Someone has to draw a 12 kg battery cartridge out of its bay by this part, 50,000 of them a year. The worst case is a jam: 350 N straight forwards, with no visible set.

In mm, y runs back from the cartridge's front face and z up from its lower edge. The front is two sheets, together 2.73 thick, with an opening 138.3 wide from z 41 to 51.7. Holes for 3 mm rivets wait in the inner sheet at x ±17 and ±51, z 35; the heads are sunk in front.

Behind the sheets, leads run from y 6.2. Other rivets' tails, 5.3 across, stand at x 0, z 54.8 and 20.4. In front, a bezel leaves 15. Bare fingers must get a hold. Indoor air.

A pull should press this part against the front, not peel it off. So it goes in from behind: a strip 137.5 wide, bent twice, with a back inside, a web through the opening and a lip hanging down in front.

The lip is 9.4 high, to pass the 10.7 opening. It stands 10 out, which leaves 8.5 for fingertips and stays under the bezel.

The back reaches down to z 26, between the two rivet tails. With the pull at z 49.5 it levers on the opening's edge at z 41, and the four rivets share 350 x (14.5 / 6 - 1), about 500 N.

Galvanised steel DX51D, 1.52 thick, should do, though its ends may yield locally from about 300 N; samples get a pull test. A pull at the lip's end, 8.6 below the web's middle and spread over an 80 mm hand, bends it with 350 x 8.6 / (80 x 1.52² / 6) = 98 MPa. It is stamped in a progressive die and tumbled, and the lip's corners are rounded by 1, because hands touch it.

The part in CadQuery (millimetres):

```python
"""Handle."""

import cadquery as cq

T, PLATE_T = 1.52, 1.21
R = 1.25  # inside the bends
BEND = R + T  # from a wall's outer face to the start of its bend
RIVET_HOLE = 3.2
WALL_Y = PLATE_T + T
HANDLE_W, HANDLE_TOP, HANDLE_OUT, LIP_H, LIP_R = 137.5, 51.1, 10, 9.4, 1
BACK_FOOT, HANDLE_RIVETS = 26, [(x, 35) for x in (-51, -17, 17, 51)]  # their heads are sunk flush under the plate

lip, web, back = -HANDLE_OUT, HANDLE_TOP, WALL_Y + T  # outer faces
handle = (
    cq.Workplane("YZ")
    .polyline([
        (lip, HANDLE_TOP - LIP_H),
        (lip, web),
        (back, web),
        (back, BACK_FOOT),
        (back - T, BACK_FOOT),
        (back - T, web - T),
        (lip + T, web - T),
        (lip + T, HANDLE_TOP - LIP_H),
    ])
    .close()
    .extrude(HANDLE_W / 2, both=True)
    .edges("|X and >>Z[-2]")
    .fillet(R)
    .edges("|X and >Z")
    .fillet(BEND)
    .edges("|Y")
    .filter(lambda edge: edge.Center().z < HANDLE_TOP - 2 * BEND)
    .fillet(LIP_R)
)
rivet_holes = (
    cq.Workplane("XZ", origin=(0, WALL_Y, 0))
    .pushPoints(HANDLE_RIVETS)
    .circle(RIVET_HOLE / 2)
    .extrude(-T)
)

result = handle.cut(rivet_holes)
```
